A wall-climbing toy holds on by low pressure, about 530 Pa, under a flat plastic belly that runs 2 mm off the wall. This piece closes one long side of that space. It lies between two cross ribs whose facing sides are 76 mm apart, and a turning tyre stands 8.4 mm outward of the piece's inner edge. The ribs end 5 mm outward of that edge, and stand 0.4 and 1.25 mm off the wall to throttle the air. It rubs along glass, tile and paint, and must follow the wall as the toy rocks over small steps. The tyres need their load for grip, so the two sides together may carry no more than 0.2 N. The toy is cheap, and 400,000 of these are needed a year.

The side must be airtight yet almost weightless on the wall, so I use thin sheet, not a moulded rubber lip: spunbonded polypropylene with an airtight film, 0.15 mm thick. It is die-cut and creased hot.

A flat band 4.5 mm wide gives the adhesive its area. Beyond it the sheet bends down and outward at 30° and meets the wall 2 mm below the belly. Because the lip splays outward, the outside air presses it onto the wall. That force is 530 Pa × 75.4 × 3.1 mm = 0.12 N per side. About half reaches the wall while the crease is stiff, so the pair takes some 0.12 N. Should the crease go limp, it is two thirds, or 0.16 N for the pair.

The crease is set further than the lip sits, so it springs after the wall when the toy rocks. The program draws the lip as it sits, at 30°; I have the crease set to 40°, and no further. The sheet has 30 g/m² and a bending length of 24 to 32 mm, which makes its stiffness 4 to 10 µN·m. Over a lip of 3.6 mm, the 10° then add 0.03 to 0.07 N to the pair. That makes 0.15 to 0.19 N, just within the 0.2 N, and is to be measured.

The lip ends 7.9 mm out, 0.5 mm short of the tyre. A length of 75.4 mm leaves 0.6 mm of play between the ribs. But the ribs end 5 mm out, and the lip meets the wall at 7.84 mm. Past each rib a corner of 2.84 × 1.64 mm / 2 = 2.33 mm² stays open under the lip, so the side is not airtight with ribs of that length. I therefore ask the belly's designer to carry the rib that stands 0.4 mm off the wall on to 8 mm out, which leaves 1 mm² under it there. The skirt is stuck on with its end against that rib: centred, it would leave a slit of 0.3 × 3.6 mm = 1.1 mm² beside it, and undo most of the gain. The other rib's gap of 1.25 mm is meant to leak, and lengthening that rib would close almost nothing.

CAD program (CadQuery, mm):

```python
"""Skirt. Taped flat to the belly at z = 0 and splayed out to the wall. It is creased further than it sits, so it follows the wall as the spider rocks."""

import math
import cadquery as cq

WALL = 1.0
BELLY_Z = 2
SILLS = ((-31, 0.4), (52, 1.25))
SILL_RIBS = 3
SILL_PITCH = 3
SKIRT_T = 0.15
SKIRT_TAPE = 4.5
SKIRT_ANGLE = 30                 # as it sits on the wall; the crease is set to 40
SKIRT_BEND_R = 0.5


def skirt_line():
    """The skirt's straight lip below its crease."""
    a = math.radians(SKIRT_ANGLE)
    return (BELLY_Z - SKIRT_T - SKIRT_BEND_R * (1 - math.cos(a))) / math.sin(a)


SKIRT_L = SILLS[1][0] - SILLS[0][0] - (SILL_RIBS - 1) * SILL_PITCH - WALL - 0.6

a, lip, edges = math.radians(SKIRT_ANGLE), skirt_line(), []
for r in (SKIRT_BEND_R, SKIRT_BEND_R + SKIRT_T):
    on = lambda t: (SKIRT_TAPE + r * math.sin(t), r * math.cos(t) - SKIRT_T - SKIRT_BEND_R)
    edges.append(((0, on(0)[1]), on(0), on(a / 2), on(a), (on(a)[0] + lip * math.cos(a), on(a)[1] - lip * math.sin(a))))
inner, outer = edges

skirt = (
    cq.Workplane("YZ")
    .moveTo(*inner[0])
    .lineTo(*inner[1])
    .threePointArc(inner[2], inner[3])
    .lineTo(*inner[4])
    .lineTo(*outer[4])
    .lineTo(*outer[3])
    .threePointArc(outer[2], outer[1])
    .lineTo(*outer[0])
    .close()
    .extrude(SKIRT_L / 2, both=True)
)

result = skirt
```
